The shaft of our vacuum pump stands upright, carries a 3 kg aluminium rotor on its head and turns at 24,000 rpm. Distances are down from the rotor's seat.

- Rotor: a pilot 42 mm across, with room round it 64 mm across and 5.5 mm high. Six M5 screws on a 32 mm circle reach 6 mm down.
- Bearing cap: 32 mm bore, from 13 to 17 mm.
- Slinger: 29 mm bore, 18 to 21 mm.
- Upper bearing: 25 mm bore, 25 to 37 mm, then an M25 x 1.5 locknut.
- Magnet, then sleeve: 20 mm bores, 62 to 129 and 129 to 163 mm. A 2 mm cross hole through the sleeve, at 160 mm, lets out the lower bearing's oil.
- Lower bearing: 17 mm bore, 163 to 173 mm.
- Oil pickup: M16 x 1.5, screwed on below. It clamps the last three and pumps oil up into the shaft, for both bearings.

The motor gives 300 W / 2,513 rad/s = 0.12 N·m; bearing preload is 70 N. High vacuum lies above the head. The bake is at 100 °C, and we build 300 a year.

Everything but the rotor slides on from the foot, so the seats step down from 29 to 25, 20 and 17 mm. I turn the shaft from 42CrMo4, harden it to 32 HRC and grind the seats.

The head is 48 mm across, with a rim round the rotor's pilot. The rim's bore is 41.96 mm, a light press fit. Aluminium grows more than steel, so 80 K of heating tightens it by 42 x 12e-6 x 80 = 0.04 mm. A pilot outside the steel would loosen. The M5 threads are blind, 7.5 mm deep.

A 7 mm bore brings the oil up. It stops 20 mm below the rotor's seat, so solid steel closes it towards the high vacuum. A 1.5 mm cross hole at 23 mm sprays the upper bearing, between slinger and bearing. The lower hole, at 160 mm, is only 1 mm, so that oil still rises past it.

A 22.6 mm waist gives the magnet its shoulder. Reliefs behind both threads let the ground seats run out cleanly.

The model, in CadQuery:

```python
"""Shaft. stock: what is left on the seats for grinding."""

import cadquery as cq

SNUG = 0.005
EDGE = 0.5
UPPER_BORE, UPPER_WIDTH = 12.5, 12  # 6005, radius and width
LOWER_BORE, LOWER_WIDTH = 8.5, 10  # 6003
MAGNET_IN = 10
PILOT_R, PILOT_L, HEAD_R, HEAD_T, COLLAR_R, SLINGER_IN, WAIST_R, TAIL_R = 21, 5, 24, 12, 15.5, 14.5, 11.3, 8
HEAD_IN = PILOT_R - 0.02
HEAD_DISH = 11
SLINGER_AT, UPPER_AT, WAIST_AT, MAGNET_AT, STEP_AT, LOWER_AT, SHAFT_END = -18, -25, -46, -62, -157, -163, -195  # down the shaft
UPPER_END, LOWER_END = UPPER_AT - UPPER_WIDTH + 2, LOWER_AT - LOWER_WIDTH - 6
RELIEF_W, RELIEF_DEPTH = 3, 1.2
OIL_BORE = 7
OIL_TOP = -20
SPRAY_H = 3
JETS = [(1.5, UPPER_AT + 2), (1, LOWER_AT + SPRAY_H)]  # bore and height; the lower jet is fine, so that oil rises past it
BOLT_SIZE, BOLT_PITCH, BOLT_COUNT, BOLT_RADIUS = 5, 0.8, 6, 16  # rotor bolts
HEAD_TAPPED = 7.5
TAIL_CHAMFER = 1
COLLAR_FILLET = 0.8


def relief(r, z):
    """Corners of a thread's relief that ends upward at z."""
    return [(r, z - RELIEF_W), (r - RELIEF_DEPTH, z - RELIEF_W), (r - RELIEF_DEPTH, z)]


def lead_in(r, z):
    """Chamfered lower corner of a seat."""
    return [(r - EDGE - stock, z), (r, z + EDGE + stock)]


stock = 0

lower, magnet = LOWER_BORE + stock, MAGNET_IN - SNUG + stock
upper, slinger = UPPER_BORE + stock, SLINGER_IN + 0.02 + stock
pilot = HEAD_IN - stock

section = [
    (0, SHAFT_END),
    (TAIL_R - TAIL_CHAMFER, SHAFT_END),
    (TAIL_R, SHAFT_END + TAIL_CHAMFER),
    *relief(TAIL_R, LOWER_END),
    *lead_in(lower, LOWER_END),
    (lower, STEP_AT),
    *lead_in(magnet, STEP_AT),
    (magnet, MAGNET_AT),
    (WAIST_R, MAGNET_AT),
    (WAIST_R, WAIST_AT),
    (UPPER_BORE, WAIST_AT + RELIEF_DEPTH),
    *relief(UPPER_BORE, UPPER_END),
    *lead_in(upper, UPPER_END),
    (upper, UPPER_AT),
    *lead_in(slinger, UPPER_AT),
    (slinger, SLINGER_AT),
    (COLLAR_R, SLINGER_AT),
    (COLLAR_R, -HEAD_T),
    (HEAD_R - EDGE, -HEAD_T),
    (HEAD_R, -HEAD_T + EDGE),
    (HEAD_R, PILOT_L - EDGE),
    (HEAD_R - EDGE, PILOT_L),
    (pilot + EDGE + stock, PILOT_L),
    (pilot, PILOT_L - EDGE - stock),
    (pilot, stock),
    (HEAD_DISH, stock),
    (HEAD_DISH, -EDGE),
    (0, -EDGE),
]
shaft = cq.Workplane("XZ").polyline(section).close().revolve(360, (0, 0, 0), (0, 1, 0))

# fillet between collar and head
shaft = shaft.edges(
    cq.selectors.BoxSelector(
        (-COLLAR_R - 0.1, -COLLAR_R - 0.1, -HEAD_T - 0.1),
        (COLLAR_R + 0.1, COLLAR_R + 0.1, -HEAD_T + 0.1),
        boundingbox=True,
    )
).fillet(COLLAR_FILLET)

# blind threads, drilled three pitches deeper
bolt_circle = cq.Workplane("XY").polarArray(BOLT_RADIUS, 0, 360, BOLT_COUNT)
threads = bolt_circle.circle(BOLT_SIZE / 2).extrude(-HEAD_TAPPED)
drills = (
    cq.Workplane("XY")
    .polarArray(BOLT_RADIUS, 0, 360, BOLT_COUNT)
    .circle((BOLT_SIZE - BOLT_PITCH) / 2)
    .extrude(-HEAD_TAPPED - 3 * BOLT_PITCH)
)
shaft = shaft.cut(threads).cut(drills)

# oil bore and its jets
shaft = shaft.cut(
    cq.Workplane("XY", origin=(0, 0, SHAFT_END)).circle(OIL_BORE / 2).extrude(OIL_TOP - SHAFT_END)
)
for d, z in JETS:
    shaft = shaft.cut(cq.Workplane("YZ", origin=(0, 0, z)).circle(d / 2).extrude(HEAD_R))

result = shaft
```
